Dust must not enter where the cable leaves our encoder, and the cable should not bend sharply there. This part seals both on the cover and on the cable's jacket. It is pushed down the cable and has to stay put without glue or tools.

Heights are from the cover's outer surface, on the cable's axis. The cover is a cylinder of 50 mm diameter, its axis square to the cable. A metal sleeve stands on it: 9 mm in diameter up to 0.7 mm, 9.8 mm up to 1.5 mm, then a barrel of 6.9 mm that narrows to 6.2 mm at 2.2 mm and ends at 6.5 mm with a slight flare. The cable is 5.4 mm in diameter.

Nothing may stand more than 10 mm from the cover, or more than 14 mm from the cable's axis. Air is 0 to 60 °C, with some oil about. Yearly need: 4,000.

Holding without glue calls for something that stretches over the sleeve's 9.8 mm head and closes behind it. NBR does that and stands oil. Inside, a groove matches the head, and the 9 mm lip below it grips by 0.4 mm all round.

The foot is 11.5 mm across and cut to the cover's curve, but at 24.85 mm radius instead of 25, so it is pressed 0.15 mm against the cover when snapped home. Above the sleeve the bore is 5.1 mm for the last 1.5 mm and squeezes the 5.4 mm jacket.

The nose tapers from 8.5 to 8 mm and ends 8 mm up, so it supports the cable past the metal's edge. A small radius at its root avoids a sharp corner where it flexes.

It is compression moulded in two halves round a core pin. That keeps the flash line out of the sealing bore, and the rubber strips off the pin.

The part in OpenSCAD (millimetres):

```openscad
// Grommet. z = 0 is the outside of the cover, whose axis lies along x.

$fn = 96;
eps = 0.01;

BODY_D = 50;
EDGE = 0.3;  // edge break
WALL = 1.2;
CABLE_D = 5.4;
// heights are above the cover
SHOULDER_D = 9;
SHOULDER_H = 0.7;
BARB_D = 9.8;
BARB_H = 1.5;
BARREL_D = 6.9;
BARREL_H = 6.5;
CRIMP_D = 6.2;
CRIMP_RAMP = 0.7;
GROMMET_D = 11.5;
GROMMET_H = 2.5;
NOSE_D = 8.5;
NOSE_END_D = 8;
NOSE_H = 8;
NOSE_ROOT = 0.5;
// it seals on the jacket and on the cover
GROMMET_BORE = CABLE_D - 0.3;
GROMMET_SQUEEZE = 0.15;
GROMMET_ROOM = [
    [GROMMET_BORE, BARREL_H], [CRIMP_D, BARREL_H], [CRIMP_D, BARB_H + CRIMP_RAMP], [BARREL_D, BARB_H],
    [BARB_D, BARB_H], [BARB_D, SHOULDER_H], [SHOULDER_D, SHOULDER_H]
];

// The outline of a round piece, from [diameter, z] corners.
module half_section(corners) {
    polygon([for (c = corners) [c[0] / 2, c[1]]]);
}

module outside() {
    // the nose tapers, so its edge break is measured along the slope
    t = EDGE / norm([(NOSE_D - NOSE_END_D) / 2, NOSE_H - GROMMET_H]);

    offset(r = -NOSE_ROOT) offset(delta = NOSE_ROOT)
        half_section([
            [GROMMET_BORE, -WALL],
            [GROMMET_D, -WALL],
            [GROMMET_D, GROMMET_H - EDGE],
            [GROMMET_D - 2 * EDGE, GROMMET_H],
            [NOSE_D, GROMMET_H],
            [NOSE_END_D + (NOSE_D - NOSE_END_D) * t, NOSE_H - (NOSE_H - GROMMET_H) * t],
            [NOSE_END_D - 2 * EDGE, NOSE_H],
            [GROMMET_BORE, NOSE_H]
        ]);
}

module room() {
    half_section(concat(
        [[0, -WALL - eps], [0, BARREL_H]],
        GROMMET_ROOM,
        [[SHOULDER_D, -WALL - eps]]
    ));
}

difference() {
    rotate_extrude()
        difference() {
            outside();
            room();
        }

    // the foot follows the cover's curve
    translate([0, 0, -BODY_D / 2])
        rotate([0, 90, 0])
            cylinder(r = BODY_D / 2 - GROMMET_SQUEEZE, h = 2 * GROMMET_D, center = true, $fn = 360);
}
```
